This is the frame of a pneumatic sheet gripper. x runs rearward from its front face; y (grip direction) and z (up) count from the cylinder's axis.

1. Two jaws, stacked within z ±11.85, turn on 8 mm pins at x 20, y ±6 and swing 90° outward, reaching x 56.5. Each pin carries 2.56 kN.
2. A yoke slides 29 mm, back to x 70.5: block 12 wide, 15.6 high; 3.7 mm blades at z ±5.95, to y ±22 behind x 57. Its shoes, 10.52 wide, z ±9.8 to ±14.7, travel x 31 to 68 and push sideways with 880 N. Cam rollers on the blades work the jaws; with the jaws shut they stand at x 47, y ±18.5, and need grease through the legs.
3. Rear, x 70: ring pilot 43.9 x 1.5; four M5 screws at y ±9.3, z ±24.5, tightened from the front; 4 mm dowel at y 25.5, z -5.
4. Front: stop plates on four M4 screws, y ±6.2, z ±17.1.
5. Top: sensor riser 13 wide, x 32.1 to 58.3, foot at z 15; heel 10.4 wide, to z 20, running out rearward; overhang at z 31; M5 screw at x 62.2. Near the front, an M6 hole for an accessory at x 8, with its seat at z 24.5.
6. 1,000 a year, light.

The rear joint and outside are round, so the body is turned from 6061-T6 bar, then milled and drilled. That keeps it light. Hard anodising gives the aluminium a skin that the jaws and shoes can slide on.

A slot 24 mm wide and 58 mm deep, open to both sides, lets the jaws swing out and clears their backs by 1.5 mm. It leaves two legs, so each pin is held at both ends. The nearer leg takes about 70% of the 2.56 kN, roughly 40 MPa in the hole. The pin holes are blind at the top, so the pins go in from below and one screw can keep both.

A 10.6 mm channel in both legs guides the shoes with 0.08 mm of play. Behind the slot, one opening passes block, blades and heel. Round grooves along the legs let a long key reach the four rear screws. The riser's pocket is cut to z 15, just above the shoes' path.

The model, in build123d:

```python
"""Body."""

import math
from build123d import *

EDGE = 0.4
TAP_DRILL = {3: 2.5, 4: 3.3, 5: 4.2, 6: 5, 8: 6.8}
BODY_D, BODY_L = 63.5, 70
NOSE_D, NOSE_L, LEG_D, STEP_L = 50.8, 35.5, 63, 0.6
SLOT_W, SLOT_L = 24, 58
FLAT_Z, RIB_W = 24.5, 8.6
GROOVE_D = 10  # the grooves beside the rib let a key reach the body screws
BOLT_Y, BOLT_Z = (RIB_W + GROOVE_D) / 2, FLAT_Z
BOLT_SPOTS = [(y, z) for z in (BOLT_Z, -BOLT_Z) for y in (-BOLT_Y, BOLT_Y)]
BOLT_SEAT_X = 66.5
BOLT_SEAT_D = 9
BOLT_HOLE_D = 5.5
ACCESSORY_X, ACCESSORY_D, SPOT_FACE_D, SPOT_FACE_Z = 8, 6, 11, 24.5
GREASE_X, GREASE_Y, GREASE_D = 46, 19.5, 6.5  # the cam rollers are greased through these holes
POCKET_X0, POCKET_X1, POCKET_W, POCKET_Z, POCKET_R = 32, 58.5, 13.2, 15, 3
COLLAR_FLAT_Z = 31
GUIDE_X, GUIDE_W, GUIDE_Z = 30.5, 10.6, 14.7  # channel in both legs for the yoke's shoes
PASSAGE_X, PASSAGE_W, PASSAGE_H, PASSAGE_R, HEEL_WAY_Z = 57, 13, 19.6, 2.6, 22.3  # for the yoke's block and the riser's heel
WING_W, WING_Y = 5.6, 24.5  # for the yoke's blades
SHOE_ACCESS_D = 7  # in the underside, for the lower shoe's screw
PILOT_D = 44
PILOT_ROOM = 1.7
DOWEL_SPOT = (25.5, -5)
DOWEL_HOLE_D = 4.1
DOWEL_HOLE_L = 6.5
PIVOT_X = 20
PIVOT_Y = 6
PIVOT_D = 8
PIVOT_HOLE_Z = 18.3
PIVOT_SPOTS = [(PIVOT_X, PIVOT_Y), (PIVOT_X, -PIVOT_Y)]
KEEPER_X = 14.5
KEEPER_Z = -18.5
KEEPER_D = 5
KEEPER_ROOM = 5.3
PLATE_SCREW_D = 4
PLATE_SCREW_Y = 6.2
PLATE_SCREW_Z = 17.1
PLATE_SPOTS = [(y, z) for z in (PLATE_SCREW_Z, -PLATE_SCREW_Z) for y in (-PLATE_SCREW_Y, PLATE_SCREW_Y)]
PLATE_TAP_L, PLATE_DRILL_L = 7.2, 8.4
CAM_X = 27
JAW_Z0 = 0.05
JAW_Z1 = 11.85
JAW_MID = (JAW_Z0 + JAW_Z1) / 2
YOKE_X = PIVOT_X + CAM_X
SHOE_X = 17
SENSOR_X = 62.2
SENSOR_SCREW_D = 5
BASE = (Align.CENTER, Align.CENTER, Align.MIN)
HANG = (Align.CENTER, Align.CENTER, Align.MAX)
FORWARD = (0, -90, 0)


def across(x):
    """The plane square to the cylinder's axis at x: its coordinates are y and z."""
    return Plane.YZ.offset(x)


def half_section(points, plane=Plane.XY):
    with BuildSketch(plane) as section:
        with BuildLine():
            Polyline(*points, close=True)
        make_face()
    return section.sketch


def drilled(d, length, core_l=None, core_d=None):
    """A blind hole along +z with the point of its drill; a tapped one is drilled on to core_l below its thread."""
    depth, tip_d = (core_l, core_d or TAP_DRILL[d]) if core_l else (length, d)
    steps = [(d / 2, length), (tip_d / 2, length)] if core_l else []
    with BuildPart(mode=Mode.PRIVATE) as hole:
        revolve(half_section([(0, 0), (d / 2, 0), *steps, (tip_d / 2, depth), (0, depth + tip_d / 2 * math.tan(math.radians(20)))], Plane.XZ), Axis.Z)
    return hole.part


def guide_channel():
    with BuildSketch() as channel:
        SlotCenterToCenter(2 * GUIDE_Z, GUIDE_W, rotation=90)
    return channel.sketch


def rear_opening():
    """Through the body's base: the way for the yoke's block and blades, and for the riser's heel."""
    with BuildSketch() as opening:
        RectangleRounded(PASSAGE_W, PASSAGE_H, PASSAGE_R)
        RectangleRounded(GUIDE_W, HEEL_WAY_Z, PASSAGE_R, align=(Align.CENTER, Align.MIN))
        with Locations((WING_Y / 2, JAW_MID), (-WING_Y / 2, -JAW_MID)):
            SlotOverall(WING_Y, WING_W)
    return opening.sketch


def keeper_pocket():
    """In the underside, round the pivots' mouths and the screw that keeps their pins in."""
    with BuildSketch() as pocket:
        Polygon((KEEPER_X - 1.5, 0), *PIVOT_SPOTS[::-1], align=None)
        offset(amount=KEEPER_ROOM)
    return pocket.sketch


def riser_pocket():
    with BuildSketch() as pocket, Locations(((POCKET_X0 + POCKET_X1) / 2, 0)):
        RectangleRounded(POCKET_X1 - POCKET_X0, POCKET_W, POCKET_R)
    return pocket.sketch


with BuildPart() as body:
    revolve(half_section([(0, 0), (0, NOSE_D / 2 - EDGE), (EDGE, NOSE_D / 2), (NOSE_L, LEG_D / 2), (SLOT_L, LEG_D / 2), (SLOT_L + STEP_L, BODY_D / 2),
                          (BODY_L - EDGE, BODY_D / 2), (BODY_L, BODY_D / 2 - EDGE), (BODY_L, PILOT_D / 2 + EDGE), (BODY_L - EDGE, PILOT_D / 2),
                          (BODY_L - PILOT_ROOM, PILOT_D / 2), (BODY_L - PILOT_ROOM, 0)]), Axis.X)
    with BuildSketch(across(0)):
        Rectangle(BODY_D + 2, SLOT_W)
    extrude(amount=SLOT_L, mode=Mode.SUBTRACT)
    for side in (1, -1):
        with BuildSketch(Plane.XY.offset(side * FLAT_Z)), GridLocations(0, RIB_W + BODY_D, 1, 2):
            RectangleRounded(2 * SLOT_L, BODY_D, GROOVE_D / 2)
        extrude(amount=side * BODY_D / 4, mode=Mode.SUBTRACT)

    # Grooves, counterbores and holes of the four body screws
    groove_l = SLOT_L - GROOVE_D / 2
    groove_end = math.sqrt(GROOVE_D**2 - BOLT_SEAT_D**2) / 2
    with BuildSketch(Plane.XZ, mode=Mode.PRIVATE) as groove:
        with BuildLine():
            Polyline((GROOVE_D / 2, groove_l), (GROOVE_D / 2, -1), (0, -1), (0, BODY_L), (BOLT_HOLE_D / 2, BODY_L), (BOLT_HOLE_D / 2, BOLT_SEAT_X),
                     (BOLT_SEAT_D / 2, BOLT_SEAT_X), (BOLT_SEAT_D / 2, groove_l + groove_end))
            RadiusArc((BOLT_SEAT_D / 2, groove_l + groove_end), (GROOVE_D / 2, groove_l), GROOVE_D / 2)
        make_face()
    way = revolve(groove.sketch, Axis.Z, mode=Mode.PRIVATE)
    with Locations(across(0)), Locations(*BOLT_SPOTS):
        add(way, rotation=(0, 0, 90), mode=Mode.SUBTRACT)

    # Pocket and seat of the riser
    extrude(Plane.XY.offset(POCKET_Z) * riser_pocket(), BODY_D / 2, mode=Mode.SUBTRACT)
    with Locations((BODY_L, 0, COLLAR_FLAT_Z)):
        Box(2 * (BODY_L - SLOT_L) + 1, 20, 2, align=BASE, mode=Mode.SUBTRACT)
    with Locations((SENSOR_X, 0, POCKET_Z)):
        Cylinder(SENSOR_SCREW_D / 2, BODY_D / 2, align=BASE, mode=Mode.SUBTRACT)

    # The yoke's way, the hole to the lower shoe's screw, and the dowel's hole
    extrude(across(GUIDE_X) * guide_channel(), BODY_L - GUIDE_X, mode=Mode.SUBTRACT)
    extrude(across(PASSAGE_X) * rear_opening(), BODY_L - PASSAGE_X, mode=Mode.SUBTRACT)
    with Locations((YOKE_X + SHOE_X, 0)):
        Cylinder(SHOE_ACCESS_D / 2, BODY_D / 2, align=HANG, mode=Mode.SUBTRACT)
    with Locations(Location((BODY_L, *DOWEL_SPOT), FORWARD)):
        add(drilled(DOWEL_HOLE_D, DOWEL_HOLE_L), mode=Mode.SUBTRACT)

    # Pivots and their keeper, the grease holes, and the tapped holes of the front
    extrude(Plane.XY.offset(KEEPER_Z) * keeper_pocket(), -BODY_D / 2, mode=Mode.SUBTRACT)
    with Locations(Plane((0, 0, KEEPER_Z), x_dir=(1, 0, 0), z_dir=(0, 0, -1))):
        with Locations(*PIVOT_SPOTS):
            CounterSinkHole(PIVOT_D / 2, PIVOT_D / 2 + EDGE, PIVOT_HOLE_Z - KEEPER_Z, 90)
        with Locations((KEEPER_X, 0)):
            Cylinder(KEEPER_D / 2, -KEEPER_Z, align=HANG, mode=Mode.SUBTRACT)
    with Locations((GREASE_X, GREASE_Y), (GREASE_X, -GREASE_Y)):
        Cylinder(GREASE_D / 2, BODY_D, mode=Mode.SUBTRACT)
    with Locations((ACCESSORY_X, 0, SPOT_FACE_Z)):
        Cylinder(SPOT_FACE_D / 2, 10, align=BASE, mode=Mode.SUBTRACT)
        CounterSinkHole(ACCESSORY_D / 2, ACCESSORY_D / 2 + EDGE, SPOT_FACE_Z, 90)
    with Locations(across(0)), Locations(*PLATE_SPOTS):
        add(drilled(PLATE_SCREW_D, PLATE_TAP_L, PLATE_DRILL_L), mode=Mode.SUBTRACT)

result = body.part
```
